One turn of this shaft closes an indoor circuit breaker and rewinds its spring, which presses a crank on the shaft's end with up to 4.9 kN; 800 are needed a year, for 10,000 operations. In mm rightward from the left mechanism plate's inner face it carries a signal cam bored 20 (-26 to -11); roller bearings 30x55x13 (-8 to 5, 185 to 198); a closing cam (15 to 31), latch arm (76 to 92) and clutch disc (132 to 158), all bored 35; a 35 mm needle bearing without inner ring (31 to 43), loaded by a latch with 6.2 kN, and with 12 kN as it catches; a loose gear's 35 mm bronze bush (92 to 132); a one-way bearing 30x62x16 (168 to 184); and the crank, bored 29 (202 to 238), whose spring acts at 289. From the rear upward, the pin holes of cam, arm, disc, crank and signal cam stand at 100°, 202°, 170°, 168° and 180°, and lie at 23, 84, 150.3, 220 and -20.

The spring acts 97.5 mm outside the right bearing's middle, and that overhang governs: 4.9 kN x 97.5 mm = 478 N m, or 180 MPa in the 30 mm seat. Tempered 42CrMo4 bears that. It can also be induction hardened where the latch's needles run directly on the shaft.

The shaft is turned, cross-drilled and ground. Its 35 mm body has no collar, so cam, latch and arm slide on from the left, gear and disc from the right. Cross pins of 8 mm set the angles of cam, arm, disc and crank; a 5 mm pin holds the signal cam.

The fits change along the bar:

- 34.99 mm under cam, needles and arm
- 34.92 mm from the bush on, so that the gear runs free
- 30.03 mm under the one-way bearing, whose ring has to carry torque
- 30.01 mm under the roller bearings
- 29.05 mm for the crank, shrunk on by 0.05 mm; the bearings pass over this end

Relief grooves at both ends of the body let the grinding wheel run up to the shoulders.

The model, in CadQuery:

```python
"""Camshaft.

Z runs rightward along its axis; z = 0 lies 64 mm to the right of the left mechanism plate's inner face. X points to the rear, Y up.
"""

from math import cos, radians, sin, tan
import cadquery as cq

RUN_OUT = 15  # the slope of a relief groove, in degrees
RUNNING = 0.04
SEATED = 0.01
DRIVEN = 0.03
SHRUNK = 0.05

PLATE_L = -64
PLATE_R = 126
PLATE_T = 10
SEAT_DEPTH = 8
B6006 = (30, 38, 55, 13)
CSK30 = (30, 40, 62, 16)
SHAFT_D = 35
SMALL_D = 20
CAM_X = -41
FREEWHEEL_RING = 1
PAST_CENTRE = 12
LATCH_ANGLE = 112
CLOSE_X = 6
GEAR_X = 56
GEAR_T = 12
CLUTCH_X = GEAR_X + GEAR_T + 0.3
CRANK_X = PLATE_R + PLATE_T + 2
CRANK_SEAT_D = 29
CRANK_SEAT_L = 36

# A relief groove DIN 509 E 0.6 x 0.2
RELIEF_R, RELIEF_DEPTH, RELIEF_FLAT = 0.6, 0.2, 1.25
RELIEF_L = RELIEF_FLAT + RELIEF_DEPTH / tan(radians(RUN_OUT))


def cross_hole(d, z, angle, length=140):
    """A hole across the Z axis, for the pin that holds a hub on its shaft."""
    across = cq.Plane(origin=(0, 0, z), xDir=(0, 0, 1), normal=(cos(radians(angle)), sin(radians(angle)), 0))
    return cq.Workplane(across).circle(d / 2).extrude(length / 2, both=True)


def seat_x(hand, bearing):
    """The inner face of a bearing in the left (-1) or right (1) mechanism plate."""
    return (PLATE_R if hand > 0 else PLATE_L) + hand * (SEAT_DEPTH - bearing[3])


CAM_END = CRANK_X + CRANK_SEAT_L
BEARING_X = seat_x(-1, B6006)
FREEWHEEL_X = seat_x(1, B6006) - FREEWHEEL_RING - CSK30[3]
CAM_PINS = ((CAM_X, 100), (CLOSE_X + 14, LATCH_ANGLE + 90), (CLUTCH_X + 18, 170), (CRANK_X + CRANK_SEAT_L / 2, 180 - PAST_CENTRE))
SIGNAL_X, SIGNAL_T = PLATE_L - PLATE_T - 1, 15
CAM_JOURNAL, WHEEL_BUSH_X = SHAFT_D - 2 * RUNNING, CLOSE_X + 22.3  # the wheel's bush closes a little as it is pressed in

start = SIGNAL_X - SIGNAL_T
edge = 1
signal_r = (SMALL_D - RUNNING) / 2
seat_r = (B6006[0] + SEATED) / 2
cam_r = (SHAFT_D - SEATED) / 2  # cam, needle race and latch arm
journal_r = CAM_JOURNAL / 2  # charging wheel and clutch
freewheel_r = (CSK30[0] + DRIVEN) / 2
crank_r = (CRANK_SEAT_D + SHRUNK) / 2
seat_floor = seat_r - RELIEF_DEPTH
freewheel_floor = freewheel_r - RELIEF_DEPTH

result = (
    cq.Workplane("XZ")
    .moveTo(0, start)
    .lineTo(signal_r - edge, start)
    .lineTo(signal_r, start + edge)
    .lineTo(signal_r, SIGNAL_X)
    # left bearing, relieved at the shoulder
    .lineTo(seat_r, SIGNAL_X)
    .lineTo(seat_r, BEARING_X - RELIEF_L)
    .lineTo(seat_floor, BEARING_X - RELIEF_FLAT)
    .lineTo(seat_floor, BEARING_X - RELIEF_R)
    .tangentArcPoint((RELIEF_R, RELIEF_R), relative=True)
    .lineTo(cam_r, BEARING_X)
    .lineTo(cam_r, WHEEL_BUSH_X)
    .lineTo(journal_r, WHEEL_BUSH_X)
    .lineTo(journal_r, FREEWHEEL_X)
    # freewheel, relieved at the shoulder
    .lineTo(freewheel_floor + RELIEF_R, FREEWHEEL_X)
    .tangentArcPoint((-RELIEF_R, RELIEF_R), relative=True)
    .lineTo(freewheel_floor, FREEWHEEL_X + RELIEF_FLAT)
    .lineTo(freewheel_r, FREEWHEEL_X + RELIEF_L)
    .lineTo(freewheel_r, FREEWHEEL_X + CSK30[3])
    # right bearing and crank
    .lineTo(seat_r, FREEWHEEL_X + CSK30[3])
    .lineTo(seat_r, CRANK_X)
    .lineTo(crank_r, CRANK_X)
    .lineTo(crank_r, CAM_END - edge)
    .lineTo(crank_r - edge, CAM_END)
    .lineTo(0, CAM_END)
    .close()
    .revolve(360, (0, 0), (0, 1))
)

for x, angle in CAM_PINS:
    result = result.cut(cross_hole(8, x, angle))
result = result.cut(cross_hole(5, start + 6, 180))
```
